- Carries the idler wheel of a crane's rubber track on two ball bearings.
- Datum: the wheel's mid-plane and axis.
- Wheel: a 20 mm steel disc with a 64.4 mm bore and four holes on an 83 mm circle for M8 × 30 screws. Its lightening holes begin 58 mm from the axis.
- Bearings: two 6204, 20 × 47 × 14, outer faces 30 mm either side of the mid-plane. The axle stands still.
- Fork cheeks: inner faces 34 mm either side of the mid-plane.
- Radial load up to about 8 kN: 6.3 kN from the track's pull, together with the crane's weight as it rocks over a sill.
- Mud and water. The bearings have their own seals.
- 200 a year.

Everything here is round and two bearing seats must share one axis, so the hub is turned from S355 bar. Zinc plating keeps the mud from rusting it, with the seats masked.

The body is 64 mm across and centres the wheel in its bore. It is 62 mm long, which leaves 3 mm to each fork cheek and puts each bearing 1 mm inside the end. Around the seats 8.5 mm of wall remains. Between them the bore narrows to 41 mm, so each outer ring has a 3 mm shoulder. The wheel sits midway, and each bearing carries half the load, about 4 kN.

The wheel is screwed to a flange on one side only, so it slides on from the other. The flange is 100 mm across, short of the lightening holes, and 12 mm thick. An M8 × 30 through the 20 mm wheel still finds 10 mm of thread.

CAD program (build123d, mm):

```python
"""Idler hub."""

import math
from functools import cache
from build123d import *

def polar(radius, angle, centre=(0, 0)):
    return (centre[0] + radius * math.cos(math.radians(angle)), centre[1] + radius * math.sin(math.radians(angle)))


def ring_of(diameter, count, start=0, centre=(0, 0)):
    return [polar(diameter / 2, start + 360 * k / count, centre) for k in range(count)]


M7 = 0.012
LEAD_IN = 0.5
DOWN = (0, 0, -1)
WHEEL_T = 20
BALL_BEARING = (20, 47, 14)  # 6204, sealed
AXLE_SPACER = 4
FORK_INSIDE = 34
HUB_W, HUB_D, HUB_FLANGE_D, HUB_SCREWS = 2 * (FORK_INSIDE - AXLE_SPACER + 1), 64, 100, ring_of(83, 4, 45)


def outline(*corners, mode=Mode.ADD):
    """A face through corners (u, v), or (u, v, radius) where one is rounded."""
    points, runs = [Vector(*c[:2]) for c in corners], []
    for k, corner in enumerate(corners):
        p, radius = points[k], corner[2] if len(corner) > 2 else 0
        a, b = (points[k - 1] - p).normalized(), (points[(k + 1) % len(points)] - p).normalized()
        half = math.radians(a.get_angle(b)) / 2
        leg = radius / math.tan(half)
        runs.append((p + a * leg, p + (a + b).normalized() * (radius / math.sin(half) - radius), p + b * leg) if radius else (p,))
    edges = [Edge.make_three_point_arc(*run) for run in runs if len(run) > 1]
    edges += [Edge.make_line(one[-1], two[0]) for one, two in zip(runs, runs[1:] + runs[:1]) if (one[-1] - two[0]).length > 1e-6]
    add(Face(Wire(edges)), mode=mode)


def turned(*corners, mode=Mode.ADD):
    """A body about z from its half section (radius, z)."""
    with BuildSketch(Plane.XZ) as section:
        outline(*corners)
    revolve(section.sketch, Axis.Z, mode=mode)


def rod(diameter, start, way, length, mode=Mode.ADD):
    with Locations(toward(start, way)):
        Cylinder(diameter / 2, length, align=(Align.CENTER, Align.CENTER, Align.MIN), mode=mode)


def bore(diameter, start, way, length):
    rod(diameter, start, way, length, Mode.SUBTRACT)


def toward(point, way):
    """Its z points that way: a screw's head does."""
    return Plane(point, x_dir=(0, 1, 0) if abs(way[0]) > 0.9 else Vector(0, 1, 0).cross(Vector(way)) if way[0] and way[2] else (1, 0, 0) if not way[0] else (0, 0, 1), z_dir=way).location


def bearing_bore(width):
    """Half section of a wheel's bore, from its upper end down, with a bearing seat at each end."""
    seat = (BALL_BEARING[1] - M7) / 2
    upper = [(seat + LEAD_IN, width / 2), (seat, width / 2 - LEAD_IN), (seat, width / 2 - BALL_BEARING[2] - 1), (seat - 3, width / 2 - BALL_BEARING[2] - 1)]
    return upper + [(r, -z) for r, z in reversed(upper)]


@cache
def make_idler_hub():
    r, flange, end = HUB_D / 2, HUB_FLANGE_D / 2, HUB_W / 2
    with BuildPart() as hub:
        turned((r - 1, -end), (r, 1 - end), (r, -WHEEL_T / 2 - 12), (flange, -WHEEL_T / 2 - 12), (flange, -WHEEL_T / 2), (r, -WHEEL_T / 2), (r, end - 1), (r - 1, end), *bearing_bore(HUB_W))
        for x, y in HUB_SCREWS:
            bore(8, (x, y, -WHEEL_T / 2), DOWN, 12)
    return hub.part


result = make_idler_hub()
```
